- End plate of a twin-piston rotary table: takes both air fittings and holds two M8 x 1 stop screws.
- Positions (across, up) from the middle of the body's base, on its 50 x 34 end face, seen from outside.
- Bores: 15 mm at (±12.25, 15.5). Passages: 3 mm at (±19, 28.5). Each fitting feeds the bore and the passage on its own side.
- Fixings: M4 at (±8.5, 30) and (±19, 4); 3 mm dowels, 2.5 proud, at (-12.25, 3.5) and (8.5, 3.5).
- Piston noses: flat to 13.4 across, slotted 1.5 to 3.5 outboard of the bore axis. At a stop, 177 N acts on that axis and 177 N acts 6.65 nearer the centre.
- M5 fittings, 4 mm studs; 1.0 MPa.
- 4 mm switches pass at (±22.4, 9.5) and (±22.4, 22.5).
- The plate stays clear of the machine below.
- Yearly need: 3,000.

The stop screws come first. The two pushes on a nose have their resultant 3.3 mm inside the bore axis. I put the threads 2.95 inside it, at 9.3 from the centre, so the piston is hardly tilted and the screw misses the slot.

This also makes room for the air. Each port has an upright 2.8 mm drilling at 17 from the centre, 2.3 mm clear of the thread, which leads down to the bore. A screw on the bore axis would break into it. A 2 mm hole behind the port feeds the passage.

The plate is 9.5 mm 6061-T6, milled from bar and anodised. It gives the M5 ports 4.5 mm of full thread and the stop threads 8.4. Stop and air together load it with 354 + 254 + 38 = 646 N, or 162 N on each M4 on average.

O-ring recesses are 0.8 deep. The lower edge is raised 0.5 mm.

The part in CadQuery (millimetres):

```python
"""Adjuster cover. Each port feeds the bore below it and the passage behind it."""

import math
import cadquery as cq

WIDTH = 50
HEIGHT = 34
COVER_T = 9.5
COVER_CORNER = 0.5
COVER_RELIEF = 0.5  # the covers and their screws end above the base, so that the body alone bears on the machine
EDGE = 0.3
GROOVE_D = 4.2
GROOVE_Y = 22.4
GROOVE_Z = (9.5, 22.5)
BORE_Y = 12.25
BORE_Z = 15.5
DRILL_POINT = 140
PITCH = {3: 0.5, 4: 0.7, 5: 0.8, 8: 1.25}  # ISO metric coarse
NOTCH_W = 7.5
NOTCH_H = 4.3
COVER_HOLE_D = 4.5
TOP_SCREW_Y, TOP_SCREW_Z, LOW_SCREW_Y, LOW_SCREW_Z = 8.5, 30, 19, 4
COVER_SCREWS = [(s * y, z) for y, z in ((TOP_SCREW_Y, TOP_SCREW_Z), (LOW_SCREW_Y, LOW_SCREW_Z)) for s in (-1, 1)]
DOWEL_FREE_D = 3.2
PIN_IN = 3.5
COVER_PIN_Z = 3.5
COVER_PINS = [(-BORE_Y, COVER_PIN_Z), (TOP_SCREW_Y, COVER_PIN_Z)]
PLUG_Y = 17.5
ADJUSTER_PLUG_Y = 17
PLUG_INSET = 3.5
BALL_SEAT_D, BALL_SEAT_H = 2.95, 3  # the ball is pressed in flush
DUCT_D, FEED_D = 2.8, 2  # drillings across and through the covers
PASSAGE_Z = 28.5
FEED_Z = 18  # where the adjuster cover's drillings open into the bores
PORT_M, PORT_FULL_THREAD = 5, 4.5  # ISO 16030 M5 x 0.8 ports, for studs to 4 long that seal on the face
PORT_THREAD = PORT_FULL_THREAD + 2 * PITCH[PORT_M]  # with the tap's lead
PORT_DRILL = PORT_THREAD + 1.5 * PITCH[PORT_M]
CORD, SEAL_DEPTH, BORE_RING, PASSAGE_RING = 1, 0.8, 16, 5  # O-rings, squeezed 20 %
PASSAGE_SEAL_Y = 18.4  # the ring goes round both the passage and the cover's feed hole
ADJUSTER_Y = 9.3
ADJUSTER_M = 8


def turned(outline):
    """A solid of revolution about Z, from (diameter, z) corners."""
    return cq.Workplane("XZ").polyline([(d / 2, z) for d, z in outline]).close().revolve(360, (0, 0), (0, 1))


def point_length(d):
    return d / 2 / math.tan(math.radians(DRILL_POINT / 2))


def drilling(*steps):
    """The room of a hole from z = 0 downward: (diameter, depth) steps, a chamfered mouth and the drill's point."""
    first, (last, depth) = steps[0][0], steps[-1]
    outline, top = [(0, 0), (first + 2 * EDGE, 0)], EDGE
    for d, bottom in steps:
        outline += [(d, -top), (d, -bottom)]
        top = bottom
    return turned(outline + [(0, -depth - point_length(last))])


def tap_drill(m):
    return m - PITCH[m]


def tapped(m, thread, drilled):
    return drilling((m, thread), (tap_drill(m), drilled))


def plugged_duct(depth):
    return drilling((BALL_SEAT_D, BALL_SEAT_H), (DUCT_D, depth))


BORES = [(s * BORE_Y, BORE_Z) for s in (-1, 1)]
PASSAGE_SEALS = [(s * PASSAGE_SEAL_Y, PASSAGE_Z) for s in (-1, 1)]
ADJUSTERS = [(s * ADJUSTER_Y, BORE_Z) for s in (1, -1)]


def notch_way(height):
    """Screw notches open to the nearer of top and base."""
    return 1 if height > HEIGHT / 2 else -1


def cover_blank():
    """The plate without its air drillings, ports and stop threads; z = 0 is the face on the body."""
    cover = (
        cq.Workplane("XY", origin=(0, COVER_RELIEF, 0))
        .box(WIDTH, HEIGHT - COVER_RELIEF, COVER_T, centered=(True, False, False))
        .edges("|Z")
        .chamfer(COVER_CORNER)
        .faces("|Z")
        .edges()
        .chamfer(EDGE)
    )
    grooves = (
        cq.Workplane("XY")
        .pushPoints([(s * WIDTH / 2, z) for s in (-1, 1) for z in GROOVE_Z])
        .slot2D(WIDTH - 2 * GROOVE_Y + GROOVE_D, GROOVE_D)
        .extrude(COVER_T)
    )
    notches = (
        cq.Workplane("XY", origin=(0, 0, COVER_T))
        .pushPoints([(x, y + notch_way(y) * NOTCH_W / 2) for x, y in COVER_SCREWS])
        .slot2D(2 * NOTCH_W, NOTCH_W, 90)
        .extrude(-NOTCH_H)
    )
    screw_holes = cq.Workplane("XY").pushPoints(COVER_SCREWS).circle(COVER_HOLE_D / 2).extrude(COVER_T)
    cover = cover.cut(grooves).cut(notches).cut(screw_holes)
    # O-ring recesses and dowel holes
    for places, ring in ((BORES, BORE_RING), (PASSAGE_SEALS, PASSAGE_RING)):
        cover = cover.cut(cq.Workplane("XY").pushPoints(places).circle(ring / 2 + CORD).extrude(SEAL_DEPTH))
    dowel_hole = drilling((DOWEL_FREE_D, PIN_IN)).rotate((0, 0, 0), (1, 0, 0), 180)
    for x, y in COVER_PINS:
        cover = cover.cut(dowel_hole.translate((x, y, 0)))
    return cover


PORTS = [(s * PLUG_Y, PASSAGE_Z) for s in (1, -1)]
ADJUSTER_FEEDS = PORTS + [(s * ADJUSTER_PLUG_Y, FEED_Z) for s in (1, -1)]

cover = cover_blank()
duct = plugged_duct(HEIGHT - FEED_Z + FEED_D / 2).rotate((0, 0, 0), (1, 0, 0), -90)
for s in (1, -1):
    cover = cover.cut(duct.translate((s * ADJUSTER_PLUG_Y, HEIGHT, PLUG_INSET)))
cover = cover.cut(cq.Workplane("XY").pushPoints(ADJUSTER_FEEDS).circle(FEED_D / 2).extrude(PLUG_INSET))
for places, hole in (
    (PORTS, tapped(PORT_M, PORT_THREAD, PORT_DRILL)),
    (ADJUSTERS, drilling((ADJUSTER_M, COVER_T))),
):
    for x, y in places:
        cover = cover.cut(hole.translate((x, y, COVER_T)))

result = cover
```
